When a rover's suspension beam reaches the end of its swing, a wing on its pivot lever rises against a rubber buffer. A bracket holds that buffer on the pivot's upright end plate.

Datum: the plate's inboard face, at the height of the pivot axis, on the buffer's centre line.

- Plate: two M8 threads, 14 mm deep, 17 mm below and 18 mm above the datum. The plate ends 38 mm above it.
- Buffer: 40 mm across, 15 mm high, M8 stud 12 mm long. It hangs with its upper face 43 mm above the datum and its axis 52 mm from the plate.
- Worst load: 5,400 N upward through the buffer.
- Room: 22 mm to each side, 74 mm out from the plate, 70 mm up.
- Indoor sand bed; eight a year.

The buffer hangs 52 mm out from its plate, so bending decides the shape: an upright foot with an arm over the buffer. I mill the profile from 6061-T6 plate, 25 mm wide, and drill it in a jig.

The arm is 13 mm thick, which also takes the whole 12 mm stud in its M8 thread. A 10 mm radius fills the inner corner and still clears the buffer by 4 mm. The highest stress lies near the end of that radius: 5,400 × 26 / (25 × 13.2² / 6) = 193 MPa, below the alloy's yield of about 276 MPa.

The foot is 18 mm thick because a 9 mm screw hole takes a third of its width. As the load tips the bracket about the plate's top edge, the lower screw pulls hardest, with about 4.5 kN, which an M8 holds.

CAD program (build123d, mm):

```python
"""Stop bracket. Y is up; the brief's datum, on the plate's inboard face, lies at z = -20, and the arm reaches out from it toward -z."""

from collections import namedtuple
from build123d import *

Y = Vector(0, 1, 0)
Z = Vector(0, 0, 1)
PITCH = {2.5: 0.45, 3: 0.5, 4: 0.7, 5: 0.8, 6: 1, 8: 1.25, 10: 1.5}
CLEAR = {2.5: 2.9, 3: 3.4, 4: 4.5, 5: 5.5, 6: 6.6, 8: 9}
Holes = namedtuple("Holes", "kind d points way depth blind sink pitch", defaults=(False, None, None))
Bearing = namedtuple("Bearing", "bore od w")
B6205 = Bearing(25, 52, 15)
END_T = 20
PIVOT_SEAT, PIVOT_SPAN = 54, 72  # the outer bearing's shoulder, and the spacers' length
PIVOT_INNER = PIVOT_SEAT - 2 * B6205.w - PIVOT_SPAN
SPACER_L, LEVER_T = 9, 30
LEVER_Z = PIVOT_INNER - SPACER_L - LEVER_T
BUFFER_TOP = 43
BUFFER_Z = LEVER_Z + LEVER_T / 2
STOP_W, STOP_FOOT_T, STOP_ARM_T, STOP_NOSE, STOP_BLEND, STOP_HEEL, STOP_SCREW_YS = 25, 18, 13, 12, 10, -27, (-17, 18)
STOP_BRACKET_HOLES = [
    Holes("drill", CLEAR[8], [(0, y, -END_T) for y in STOP_SCREW_YS], -Z, STOP_FOOT_T),
    Holes("tap", 8, [(0, BUFFER_TOP, BUFFER_Z)], Y, STOP_ARM_T),
]


def core_depth(holes):
    """How deep a blind tapped hole is drilled."""
    return holes.depth + 2.5 * (holes.pitch or PITCH[holes.d])


def drills(table):
    """The solids that a table of holes takes out."""
    tools = []
    for holes in table:
        steps = [(holes.d, holes.depth), *([holes.sink] if holes.sink else [])]
        if holes.kind == "tap" and holes.blind:
            steps.append((holes.d - (holes.pitch or PITCH[holes.d]), core_depth(holes)))
        tools += [Solid.make_cylinder(d / 2, depth, Plane(p, z_dir=holes.way)) for p in holes.points for d, depth in steps]
    return tools


top, nose, face = BUFFER_TOP + STOP_ARM_T, BUFFER_Z - STOP_NOSE, -END_T - STOP_FOOT_T
with BuildPart() as part:
    with BuildSketch(Plane.YZ) as side:
        Polygon((STOP_HEEL, -END_T), (STOP_HEEL, face), (BUFFER_TOP, face), (BUFFER_TOP, nose), (top, nose), (top, -END_T), align=None)
        fillet(side.vertices().sort_by_distance((BUFFER_TOP, face, 0))[0], STOP_BLEND)
    extrude(amount=STOP_W / 2, both=True)
    add(drills(STOP_BRACKET_HOLES), mode=Mode.SUBTRACT)

result = part.part
```
